- Joins a piston rod to the end plate of a slide, so that the rod pushes and pulls but doesn't guide. Datum: the plate's front face.
- The plate is 10 mm thick. Its slot, open at the bottom, is 15.5 mm wide for the first 4 mm and 12.5 mm wide behind. Both widths end at the top in a half circle about the rod's axis.
- The rod is 8 mm across. Its end stands 10 mm behind the datum and has an M5 thread 11 mm deep.
- It is held by an M5 x 12 cap screw, put in from the front; head 8.5 mm across and 5 mm high.
- Tools bolt flat against the front face, so nothing may reach it.
- Behind the plate, the cylinder body comes to 12 mm from the datum.
- Per rod: 141 N push, 106 N pull.
- 4,000 a year.

The slot is open below, so a spool can slip in from there and be caught both ways. I turn it from 303 stainless in two chuckings.

Its neck is 12 mm across and both flanges 15 mm, which leaves 0.25 mm of play above and to each side in the slot. The neck is 6.2 mm long over 6 mm of plate, so the rod has 0.2 mm of play lengthwise. That frees it from small errors of alignment.

The front flange is 3.5 mm thick in a step 4 mm deep. When the rod pushes, it still stays 0.3 mm behind the tool face. The whole spool is 11 mm long and ends 0.5 mm short of the body.

A counterbore 7 mm deep hides the screw head, and a 1.5 mm deep recess at the rear centres the rod.

The model, in CadQuery:

```python
"""Floating bushing. Its origin is the middle of its front face, 0.5 behind the plate's when the rod pulls; z runs rearward."""

import cadquery as cq

ROD_D = 8
EDGE = 0.3
CLEAR = {2.5: 2.7, 3: 3.4, 4: 4.5, 5: 5.5}
PLATE_T = 10
SLOT_H = 4
ROD_X = 10
BUSH_D, BUSH_CBORE_D = 15, 9.5
BUSH_X = 0.5  # its head stays 0.3 behind the tool face when the rod pushes
BUSH_L, BUSH_NECK_D, BUSH_FLOAT, BUSH_CBORE_H = 11, 12, 0.2, 7
BUSH_HEAD, BUSH_NECK_L, BUSH_PILOT = SLOT_H - BUSH_X, PLATE_T - SLOT_H + BUSH_FLOAT, BUSH_X + BUSH_L - ROD_X

neck_cut = (
    cq.Workplane("XY")
    .workplane(offset=BUSH_HEAD)
    .circle((BUSH_D + 1) / 2)
    .circle(BUSH_NECK_D / 2)
    .extrude(BUSH_NECK_L)
)

bushing = (
    cq.Workplane("XY")
    .circle(BUSH_D / 2)
    .extrude(BUSH_L)
    .cut(neck_cut)
    .faces("<Z")
    .workplane(origin=(0, 0, 0))
    .cboreHole(CLEAR[5], BUSH_CBORE_D, BUSH_CBORE_H)
    .faces(">Z")
    .workplane(origin=(0, 0, BUSH_L))
    .hole(ROD_D, BUSH_PILOT)  # centres the rod
    .faces("<Z or >Z")
    .edges()
    .chamfer(EDGE)
)

result = bushing
```
